A robot's plastic body shells need a fixing point near each front wheel. This bracket gives it, standing on a frame rail.

Take the screw point as datum. The screw is M5 and level, and enters from outside. The bracket's outer face there is upright and square to the screw. It carries the end of a 6.5 mm steel sleeve and a foam pad, 28 mm wide and 16 high, centred on the screw.

The rail is a 40 mm square steel tube. Its flat top lies 60 mm below the screw, and its near edge is 137 mm inward, measured along the screw's direction. That direction is 12.4 degrees off square to the rail.

The shells load the screw with 50 N downward on bumps. The screw point must match the shells' holes although the frame scatters after welding. Outdoor use; 120 a year, for left and right alike.

An angle does the job: a long foot on the rail and a short upright tab at the shell. I cut it from 5 mm S355 sheet and fold it once, with a 6 mm inner radius. The 5 mm is there for the thread, since the M5 screw goes straight into the tab and no nut has to be held behind the shell.

The foot is 168 mm long. It spans the 137 mm to the rail and leaves 31 mm lying on it for the weld. The bracket is 30 mm wide, just over the 28 mm pad, and the tab rises 10 mm above the screw, past the pad's upper edge.

At the rail's edge, 50 N x 137 mm = 6,850 N mm acts on 30 x 5² / 6 = 125 mm³, or 55 MPa.

The tapped hole is made after welding, in a jig, so the frame's distortion doesn't reach the shells. With the hole in the middle of the width, one bracket serves both sides.

CAD program (CadQuery, mm):

```python
"""Belt bracket A. The origin lies 60 mm under the screw point, level with the rail's top; x runs outward along the screw, z up."""

import cadquery as cq

BEND_R = 6  # inner radius of the fold
BELT_Z = 580
TUBE = 40
RAIL_Z = 500
RAIL_TOP = RAIL_Z + TUBE / 2
BRACKET_T = 5
BRACKET_W = 30
BELT_REACH = 172


def angle_bracket(foot, rise, wide, tap):
    """A foot that lies on z = 0 toward -x, and a tab whose outer face passes through (0, rise)."""
    t, top = BRACKET_T, rise + 10
    bend = BEND_R + t
    return (
        cq.Workplane("XZ")
        .moveTo(-foot, 0)
        .lineTo(-bend, 0)
        .tangentArcPoint((0, bend), relative=False)
        .lineTo(0, top)
        .lineTo(-t, top)
        .lineTo(-t, bend)
        .tangentArcPoint((-bend, t), relative=False)
        .lineTo(-foot, t)
        .close()
        .extrude(wide / 2, both=True)
        .faces(">X")
        .workplane(origin=(0, 0, rise))
        .hole(tap, t)
    )


result = angle_bracket(BELT_REACH - 4, BELT_Z - RAIL_TOP, BRACKET_W, 5)
```
